The robot-head vacuum gets one antenna, on the right as seen from the front (+x). It is there for looks only and never moves, but fingers will pull at it and the product may fall 0.75 m.

Measure from the head's axis, 2 mm above the dome's lower edge, z up. The antenna sits on the dome's outside, which is an arc of 32 mm radius centred 8.45 from the axis at z = -2.7, revolved. The dome has two 2.4 mm holes along z at x = 30.5, y = ±4.5. They run through bosses that end at z = 14.8 inside and can be reached from below. A band round the dome has its top edge at z = 0 and must stay uncovered. The crown's rim is at z = 30.5; stay below it, and within 42.5 mm of the axis. We build 200,000 a year.

A thin mast alone could snap at its root, so the antenna is mostly a block: 16 mm wide, shaped to the dome underneath, and ending 5.5 mm above the band. The mast, 6.1 mm across, grows out of the block's outer face and stands only 4.7 mm above its top, at z = 28. A 0.6 mm blend eases the root. The tip lies 2.5 mm below the crown's rim, so a straight upside-down landing meets the crown first.

It is moulded in ABS. A 2.8 mm core runs up the mast from below, to thin the thickest section and limit sink marks.

Two 2.2 mm pegs pass through the dome and are melted into 3.8 mm heads inside. Two pegs also stop it from turning, and no fixing shows. The block's outer face slopes at 22° and carries a low 4 mm stud as decoration. The stud is only 0.35 mm high, which leaves its lower edge 2° of draft when the mould opens along the mast. At 0.7 mm that edge would be undercut by 0.13 mm. A fall directly on the antenna remains to be tested.

The part in build123d (millimetres):

```python
"""Antenna."""

import functools
from math import cos, radians, sin, sqrt, tan
from build123d import *

DOME_H = 31.4  # to where the crown would lie without its dish
WALL = 1.6
DRAFT = 1.0
BORE_DRAFT = 0.6  # bores, bosses and ribs
LEAD_IN = 0.3
PEG_D, STAKE_D, STAKE_H = 2.2, 3.8, 1.1
BAND_R = 42.5
DOME_SUNK = 2
CROWN_R, SHOULDER_R, BLEND_ANGLE = 50, 32, 28  # two tangent arcs
SEAM_AT = 125  # where the revolved faces start, clear of all openings
ANTENNA_X, ANTENNA_D, ANTENNA_TOP = 35.7, 6.1, 28
EAR_W, EAR_Z, EAR_TOP, EAR_TOP_R, EAR_FOOT_R = 16, 5.5, 23.3, 3.5, 5
EAR_NOSE_X, EAR_TOP_X, EAR_SLANT = 27.9, 33.5, 22
EAR_PEG_X, EAR_PEG_Y, EAR_BOSS_Z = 30.5, 4.5, 14.8
ANTENNA_BLEND, STUD_Z, STUD_D, STUD_H = 0.6, 9, 4, 0.35  # blend at the mast's root, and the stud under it, low enough to draw along the mast
ANTENNA_CORE_D = 2.8
UP = (Align.CENTER, Align.CENTER, Align.MIN)


def lean(height, angle=DRAFT):
    return height * tan(radians(angle))


def polar(radius, angle):
    return radius * cos(radians(angle)), radius * sin(radians(angle))


def outline(plane, *corners):
    """A sketch through the corners (u, v), rounded where a third number gives a radius."""
    with BuildSketch(plane) as sketch:
        Polygon(*[corner[:2] for corner in corners], align=None)
        for u, v, radius in (corner for corner in corners if len(corner) == 3):
            fillet(sketch.vertices().sort_by_distance((u, v, 0))[0], radius)
    return sketch.sketch


def pin(d, start, end, draft=BORE_DRAFT, mode=Mode.ADD):
    """A round boss or hole along z: d across at start, and wider by its draft toward end (narrower, if negative)."""
    radii = d / 2, d / 2 + lean(abs(end - start), draft)
    with Locations((0, 0, min(start, end))):
        if draft:
            Cone(*(radii if end > start else radii[::-1]), abs(end - start), align=UP, mode=mode)
        else:
            Cylinder(d / 2, abs(end - start), align=UP, mode=mode)


def shoulder_r(z, offset=0.0):
    """The dome's radius at a height on its shoulder, offset outward."""
    out, up = polar(CROWN_R - SHOULDER_R, 90 - BLEND_ANGLE)
    return out + sqrt((SHOULDER_R + offset) ** 2 - (z - (DOME_H - CROWN_R + up)) ** 2)


@functools.cache
def skin(offset=0.0, foot=-DOME_SUNK - 0.5):
    """The solid under the dome's outer face, offset outward."""
    out, up = polar(CROWN_R + offset, 90 - BLEND_ANGLE)
    blend, last = (out, DOME_H - CROWN_R + up), max(foot, -DOME_SUNK - 0.5)
    rim = shoulder_r(last, offset), last
    with BuildPart() as solid:
        with BuildSketch(Plane.XZ.rotated((0, 0, SEAM_AT))):
            with BuildLine():
                RadiusArc((0, DOME_H + offset), blend, CROWN_R + offset)
                RadiusArc(blend, rim, SHOULDER_R + offset)
                Polyline(rim, *[(rim[0], foot)] * (foot < last), (0, foot), (0, DOME_H + offset))
            make_face()
        revolve(axis=Axis.Z)
    return solid.part


@functools.cache
def ear():
    """The antenna's block, before the dome is taken from it."""
    half, widest = EAR_W / 2, EAR_Z + EAR_FOOT_R
    top = half - lean(EAR_TOP - widest)
    with BuildPart() as solid:
        extrude(outline(Plane.YZ.offset(EAR_NOSE_X), (-half, EAR_Z, EAR_FOOT_R - 0.1), (half, EAR_Z, EAR_FOOT_R - 0.1), (half, widest),
                        (top, EAR_TOP, EAR_TOP_R), (-top, EAR_TOP, EAR_TOP_R), (-half, widest)), BAND_R - EAR_NOSE_X)
        split(bisect_by=EAR_FACE, keep=Keep.BOTTOM)
        fillet(solid.faces().sort_by(Axis((0, 0, 0), EAR_FACE.z_dir))[-1].edges(), 0.4)
    return solid.part


EAR_FACE = Plane((EAR_TOP_X, 0, EAR_TOP), z_dir=(cos(radians(EAR_SLANT)), 0, sin(radians(EAR_SLANT))))
EAR_PEGS = (EAR_PEG_X, -EAR_PEG_Y), (EAR_PEG_X, EAR_PEG_Y)


def stake_end(z, staked):
    """The lower end of a peg: its head as staked, or the longer stub of the same volume as moulded."""
    if staked:
        pin(STAKE_D, z, z - STAKE_H, 0)
    else:
        pin(PEG_D, z, z - STAKE_H * (STAKE_D / PEG_D) ** 2, 0)


staked = True

ball_z = ANTENNA_TOP - ANTENNA_D / 2
with BuildPart() as mast:
    revolve(outline(Plane.XZ, (0, EAR_Z + 2), (ANTENNA_D / 2 + lean(ball_z - EAR_Z, BORE_DRAFT), EAR_Z + 2),
                    (ANTENNA_D / 2, ANTENNA_TOP, ANTENNA_D / 2 - 0.2), (0, ANTENNA_TOP)), Axis.Z)
with BuildPart() as stud:
    with BuildSketch(Plane.XZ):
        with BuildLine():
            RadiusArc((0, STUD_H), (STUD_D / 2, 0), (STUD_D ** 2 / 4 + STUD_H ** 2) / (2 * STUD_H))
            Polyline((STUD_D / 2, 0), (STUD_D / 2, -LEAD_IN), (0, -LEAD_IN), (0, STUD_H))
        make_face()
    revolve(axis=Axis.Z)
with BuildPart() as antenna:
    add(ear())
    with Locations((ANTENNA_X, 0)):
        add(mast.part)
    fillet(antenna.edges(Select.NEW), ANTENNA_BLEND)
    with Locations(EAR_FACE.shift_origin((EAR_TOP_X + lean(EAR_TOP - STUD_Z, EAR_SLANT), 0, STUD_Z))):
        add(stud.part)
    with Locations((ANTENNA_X, 0)):
        pin(ANTENNA_CORE_D, ANTENNA_TOP - WALL, 0, mode=Mode.SUBTRACT)
    add(skin(), mode=Mode.SUBTRACT)
    with Locations(*EAR_PEGS):
        pin(PEG_D, EAR_BOSS_Z, EAR_TOP - 1)
        stake_end(EAR_BOSS_Z, staked)

result = antenna.part
```
